A fan's head nods on two short pivots, one at each side. At each pivot a 2 mm steel arm of the head turns about a fixed steel pin, and this part goes between them.

Datum: the arm's inner face.

- Hole in the arm: 10 mm.
- Pin: 7 mm, with an 11 mm head that starts 2.3 mm outward of the datum.
- A fixed steel ear faces the arm, 3 mm inward of the datum. Arm and ear must never touch, and the head should have little side play.
- Motion: 53° back and forth, twice a minute, for years without grease.
- Load: up to 400 N across the pin.
- Two per fan, so 60,000 a year.

Steel on steel would squeak and wear dry, so a flanged acetal bush keeps the arm off the pin's shank and off the ear. It is small and simple enough for a multi-cavity mould.

The collar is 9.8 mm across, an easy fit in the 10 mm hole, and 2 mm long, so it ends flush with the arm's outer face and 0.3 mm short of the pin's head. Its bore is 7.24 mm.

The flange is the spacer: 14 mm across and 2.7 mm thick in the 3 mm gap, which leaves 0.3 mm of side play and keeps arm and ear apart.

The collar's bearing on the thin arm is the tightest spot. With its end chamfer it has 1.7 mm of full length, so 400 N gives 400 / (9.8 × 1.7) = 24 MPa, well under what acetal yields at.

The part in OpenSCAD (millimetres):

```openscad
// Pivot bush.

$fn = 96;

STEEL_T = 2;
ARM_IN = 35;
DECK_T = 4;
EAR_IN = 28;
PIVOT_D = 7;
BUSH_D = 10;
EAR_OUT = EAR_IN + DECK_T;

bore = PIVOT_D / 2 + 0.12;
r = BUSH_D / 2 - 0.1;
flange = ARM_IN - EAR_OUT - 0.3;

module bush() {
    rotate_extrude()
        polygon([
            [bore, -flange],
            [6.95, -flange],
            [7, 0],
            [r, 0],
            [r, STEEL_T - 0.3],
            [r - 0.3, STEEL_T],
            [bore, STEEL_T]
        ]);
}

bush();
```
